The rotor of a toy quadcopter is driven through a gear at the foot of its shaft, which meshes with a 9-tooth nylon pinion (module 0.4, 20 degrees, profile shift +0.3, 3.6 mm long) on centres of 12.6 mm for a ratio of 6. Taking the top of the shaft's 2.6 mm head as datum, the shaft has a straight knurl of 1.52 mm mean diameter for the first 4 mm, a bronze bush of 1.5 mm bore and 4 mm diameter starts at 4.5 mm, the motor's holder hangs down to 3.0 mm, and ribs stand at 11.35 mm radius all the way up. It turns at 6,600 rpm with about 4.3 mN m, 8.1 at peak, while the propeller lifts with 0.48 N, which the gear must pass to the bush; 800,000 are needed a year.

Acetal slides well on both bronze and nylon, and moulding gives teeth, web and hub in one shot. The ratio asks for 54 teeth. With a shift of -0.3 they end at 22.1 mm across, 0.3 mm inside the ribs. Tooth load is low: 8.1 / 10.8 = 0.75 N at peak.

All allowance comes off this gear: 0.12 mm of thickness and 0.05 mm of radius, so the mesh bears 0.1 mm of error in its centres.

The rim is 2.4 mm wide, under the motor's holder. The web is 1 mm with six 4.4 mm holes, which saves mass.

The hub rises to 4.45 mm, just short of the bush, and so becomes the thrust face. Its 1.5 mm bore is stretched 1.3% by the knurl (0.02 / 1.5), enough to hold without a key, with a lead-in at the head's end.

CAD program (FreeCAD, mm):

```python
"""Gear."""

import math
import FreeCAD as App
import Part
from FreeCAD import Vector

WALL = 1
DRAFT, LEAST_DRAFT = 1, 0.6
LEAD_IN, INNER_R = 0.3, 0.3
MODULE = 0.4
GEAR_TEETH = 54
PRESSURE_ANGLE, TOOTH_SHIFT = 20, 0.3
BACKLASH, TOOTH_SINK = 0.12, 0.05  # both come off the large gear, so that the mesh bears 0.1 either way on its centres
GEAR_Z, GEAR_W, GEAR_RIM_D, GEAR_HUB_D, GEAR_BORE = 2.6, 2.4, 17.8, 3.6, 1.5
GEAR_HOLES, GEAR_HOLE_D, GEAR_HOLE_R = 6, 4.4, 5.6
BUSH_Z = (7.1, 22)
THRUST_GAP = 0.05
GEAR_HUB_L = BUSH_Z[0] - GEAR_Z - THRUST_GAP


def sin(angle):
    return math.sin(math.radians(angle))


def cos(angle):
    return math.cos(math.radians(angle))


def tan(angle):
    return math.tan(math.radians(angle))


def polar(radius, angle):
    return Vector(radius * cos(angle), radius * sin(angle), 0)


def post(d, z0, z1, lean=DRAFT):
    """A round post or hole, d across at z0, that narrows toward z1."""
    height = abs(z1 - z0)
    way = math.copysign(1, z1 - z0)
    return Part.makeCone(d / 2, d / 2 - height * tan(lean), height, Vector(0, 0, z0), Vector(0, 0, way))


def spline(points):
    curve = Part.BSplineCurve()
    curve.interpolate(points)
    return curve.toShape()


def gear_plan(teeth, shift, backlash=0, sink=0):
    """Involute teeth, the first on +x; sink comes off the radii of tip and root."""
    pitch = MODULE * teeth / 2
    base, tip, root = pitch * cos(PRESSURE_ANGLE), pitch + MODULE * (1 + shift) - sink, pitch - MODULE * (1.25 - shift) - sink
    thickness = MODULE * (math.pi / 2 + 2 * shift * tan(PRESSURE_ANGLE)) - backlash

    def involute(radius):
        angle = math.acos(min(base / radius, 1))
        return math.tan(angle) - angle

    start = max(base, root)
    radii = [start + (tip - start) * k / 4 for k in range(5)]
    flank = [(r, math.degrees(thickness / (2 * pitch) + involute(pitch) - involute(r))) for r in radii]
    step, foot = 360 / teeth, flank[0][1]
    edges = []
    for a in (step * k for k in range(teeth)):
        right, left = [[polar(r, a + side * half) for r, half in flank] for side in (-1, 1)]
        if root < start:
            edges.append(Part.LineSegment(polar(root, a - foot), right[0]).toShape())
        edges.append(spline(right))
        edges.append(Part.Arc(right[-1], polar(tip, a), left[-1]).toShape())
        edges.append(spline(left))
        if root < start:
            edges.append(Part.LineSegment(left[0], polar(root, a + foot)).toShape())
        edges.append(Part.Arc(polar(root, a + foot), polar(root, a + step / 2), polar(root, a + step - foot)).toShape())
    return Part.Face(Part.Wire(edges))


web = (GEAR_W - WALL) / 2
gear = gear_plan(GEAR_TEETH, -TOOTH_SHIFT, BACKLASH, TOOTH_SINK).extrude(Vector(0, 0, GEAR_W))
for recess in (post(GEAR_RIM_D, 0, web, 3 * DRAFT), post(GEAR_RIM_D, GEAR_W, GEAR_W - web, 3 * DRAFT)):
    gear = gear.cut(recess)
gear = gear.multiFuse([post(GEAR_HUB_D, web, 0, LEAST_DRAFT), post(GEAR_HUB_D, web, GEAR_HUB_L, LEAST_DRAFT)]).removeSplitter()

# the web's edges at the rim and at the hub, on both sides
web_edges = [e for e in gear.Edges if min(abs(e.CenterOfMass.z - z) for z in (web, GEAR_W - web)) < 0.01]
gear = gear.makeFillet(INNER_R, web_edges)

for k in range(GEAR_HOLES):
    gear = gear.cut(Part.makeCylinder(GEAR_HOLE_D / 2, GEAR_W, polar(GEAR_HOLE_R, 360 / GEAR_HOLES * k)))

gear = gear.cut(Part.makeCylinder(GEAR_BORE / 2, GEAR_HUB_L))
gear = gear.cut(Part.makeCone(GEAR_BORE / 2 + LEAD_IN, GEAR_BORE / 2, LEAD_IN))

result = gear
Part.show(result)
```
